- Circuit board that shares out an 11.1 V pack, 2.1 A at most, inside a small robot.
- Datum: board middle; u to the robot's left, v to the rear; mm.
- Four posts with M2 threads on 35 x 43. A fifth, plain post stands under u = -3, v = 25.
- Battery socket: mouth facing rearward at u = -3, v = 31. Its two 1.6 pins, 5 apart, lie 13.1 ahead of the mouth. Two 0.8 anchor pins, 11 apart, lie 3.1 ahead of it.
- Three 2-pole switch sockets and a 3-pole regulator socket: 2.5 pitch, 0.64 square pins. Leads come from the right.
- Two 3-pole video sockets: 2 pitch, 0.5 square pins; the transmitter's lead comes from the left, the camera's from the front.
- Two 2-pole lamp sockets of the same series; leads from the front.
- All but the battery's are plugged in from above by hand.
- Room: u = -23 to 25, v = -26 to 34, less an antenna 9 across at u = 25.5, v = 35. Ten a year.

I make the board from ordinary 1.6 mm FR4, 44 x 50 mm, which leaves material round the four 2.2 mm screw holes.

The battery socket decides the outline. Its anchor pins fall at v = 27.9, beyond the board's rear edge at 25. A tongue 15 mm wide carries them out to v = 30, and the socket's mouth stands 1 mm past it, so the plug doesn't hit the board. The fifth post supports the tongue's root against a hand that bears down on the plug.

The other sockets stand on the side that their leads come from, except the camera's, which is beside the transmitter's. Switches and regulator form a column at u = -17.5, the video pair is at u = 18, and the lamps are at the front, at v = -21.

Square pins need holes larger than their diagonal: 1 mm for 0.64 pins (0.91 across corners) and 0.75 mm for 0.5 pins (0.71). The battery pins get 1.9 mm and their anchors 1 mm. All outline corners are rounded to 2 mm.

The model, in FreeCAD:

```python
"""Power board. Fuses, deep-discharge cut-off, video filter, alarm for low voltage and heat, and a socket for each function."""

import math

import FreeCAD as App
import Part
from FreeCAD import Vector

SIDES = (1, -1)  # left, right
M2_CLEAR = 2.2
BAY_X = 3
BOARD_W, BOARD_L, BOARD_T, BOARD_R, BOARD_HOLES = 44, 50, 1.6, 2, (35, 43)
BOARD_X = BAY_X
TONGUE_W = 15
TONGUE_L = 5
BOARD_SCREWS = [(i * BOARD_HOLES[0] / 2, j * BOARD_HOLES[1] / 2) for i in (-1, 1) for j in (-1, 1)]
XH = (2.5, 4.9, 5.75, -0.525, 7, 9.8, 0.64, 1)
PH = (2, 3.9, 4.5, -0.55, 6, 8, 0.5, 0.75)
XT_PITCH = 5
XT_MOUTH = 13.1
XT_HOLE = 1.9
XT_EARS, XT_EAR_Y, XT_EAR_HOLE = 11, 10, 1
BATTERY_SOCKET = (-BOARD_X, BOARD_L / 2 + TONGUE_L + 1 - XT_MOUTH, 0)  # middle of its two pins; the mouth lies 1 beyond the tongue
SWITCH_SOCKETS = [(-17.5, v, -90) for v in (3, -5.6, -14.2)]  # drive, video, light
REGULATOR_SOCKET = (-17.5, 12.8, -90)
VIDEO_SOCKETS = [(18, v, 90) for v in (0, 10)]  # camera, transmitter
LAMP_SOCKETS = [(u, -21, 0) for u in (-2, -10)]  # left, right


def hole(x, y, diameter):
    return Part.makeCylinder(diameter / 2, BOARD_T + 2, Vector(x, y, -1))


def pin_holes(place, pitch, pins, diameter):
    u, v, turn = place
    a = math.radians(turn)
    steps = [(i - (pins - 1) / 2) * pitch for i in range(pins)]
    return [hole(u + s * math.cos(a), v + s * math.sin(a), diameter) for s in steps]


rows = ((XH, 2, SWITCH_SOCKETS), (XH, 3, [REGULATOR_SOCKET]), (PH, 3, VIDEO_SOCKETS), (PH, 2, LAMP_SOCKETS))

board = Part.makeBox(BOARD_W, BOARD_L, BOARD_T, Vector(-BOARD_W / 2, -BOARD_L / 2, 0))
tongue = Part.makeBox(TONGUE_W, 2 * TONGUE_L, BOARD_T, Vector(BATTERY_SOCKET[0] - TONGUE_W / 2, BOARD_L / 2 - TONGUE_L, 0))
part = board.fuse(tongue).removeSplitter()
part = part.makeFillet(BOARD_R, [e for e in part.Edges if e.BoundBox.ZLength > BOARD_T / 2])

holes = [hole(x, y, M2_CLEAR) for x, y in BOARD_SCREWS]
for series, pins, places in rows:
    for place in places:
        holes += pin_holes(place, series[0], pins, series[-1])
holes += pin_holes(BATTERY_SOCKET, XT_PITCH, 2, XT_HOLE)
for side in SIDES:
    holes.append(hole(BATTERY_SOCKET[0] + side * XT_EARS / 2, BATTERY_SOCKET[1] + XT_EAR_Y, XT_EAR_HOLE))

result = part.cut(holes)
Part.show(result)
```
